A gripper's air cylinder is closed at the rear by this cover, which also stops the returning piston. Its rear face, the datum, rests on a 17 mm circlip that takes 141 N at 0.7 MPa. Ahead of it the housing is 17 mm in bore for 0.7 mm, then narrows from 16.8 to 16 mm at 20 degrees a side. A nitrile O-ring, 13.2 x 1.5 mm, seals in the 16 mm part. The piston's flat face stops 5.1 mm ahead of the datum, and a 6 mm crown on it reaches 3 mm back toward the cover. Air enters through a 0.8 mm hole in the wall, 5 mm ahead of the datum. 1,500 a year, 0 to 60 °C.

Everything here is round, so the cover is turned from 6061-T6 bar, parted, faced and anodised.

A 16.9 mm rim bears on the circlip. The 20 degree cone in front of it matches the housing's, which keeps the cover from sliding further in. The O-ring's groove is 13.5 mm across: (16 - 13.5)/2 = 1.25 mm is left for a 1.5 mm cord, a squeeze of 17%.

If the whole front face met the piston, it would cover the air hole. The full diameter therefore ends at 4.4 mm, and only a 10 mm nose runs on to 5.1 mm. The 0.7 mm gap round it joins the air hole to the piston's face.

A recess 7.5 mm across and 3.4 mm deep clears the crown by 0.4 mm at its end and leaves a floor of 1.7 mm.

CAD program (CadQuery, mm):

```python
"""Rear cover."""

from math import radians, tan
import cadquery as cq

EDGE = 0.3
BORE_END_AT = 23
LEAD_ANGLE = 20
REGISTER_DEPTH = 1.5
RING_T = 1
STROKE = 5.2
PISTON_T = 5.2
HUB_L = 3.2
CAP_T = 1.8
COVER_RIM_D, COVER_RIM_T, COVER_D, COVER_T = 16.9, 0.4, 15.92, 4.4
COVER_GROOVE_D, COVER_GROOVE_W = 13.5, 1.85
COVER_NOSE_D, COVER_RECESS_D, COVER_RECESS_DEPTH = 10, 7.5, 3.4
CAP_AT = BORE_END_AT - CAP_T
PISTON_AT = CAP_AT - HUB_L - PISTON_T
COVER_AT = REGISTER_DEPTH + RING_T
COVER_L = PISTON_AT - STROKE - COVER_AT
LEAD_SLOPE = tan(radians(LEAD_ANGLE))
COVER_GROOVE_Z = COVER_RIM_T + (COVER_RIM_D - COVER_D) / 2 / LEAD_SLOPE


def turned(*profile):
    """A solid of revolution about Z through (radius, z) points."""
    return cq.Workplane("XZ").polyline(profile).close().revolve(360, (0, 0, 0), (0, 1, 0))


rim, r, groove, nose = COVER_RIM_D / 2, COVER_D / 2, COVER_GROOVE_D / 2, COVER_NOSE_D / 2
cover = (
    turned((0, 0), (rim, 0), (rim, COVER_RIM_T), (r, COVER_GROOVE_Z), (groove, COVER_GROOVE_Z),
           (groove, COVER_GROOVE_Z + COVER_GROOVE_W), (r, COVER_GROOVE_Z + COVER_GROOVE_W), (r, COVER_T - EDGE),
           (r - EDGE, COVER_T), (nose, COVER_T), (nose, COVER_L - EDGE), (nose - EDGE, COVER_L), (0, COVER_L))
    .faces(">Z").workplane(origin=(0, 0, COVER_L))
    .hole(COVER_RECESS_D, COVER_RECESS_DEPTH)
)

result = cover
```
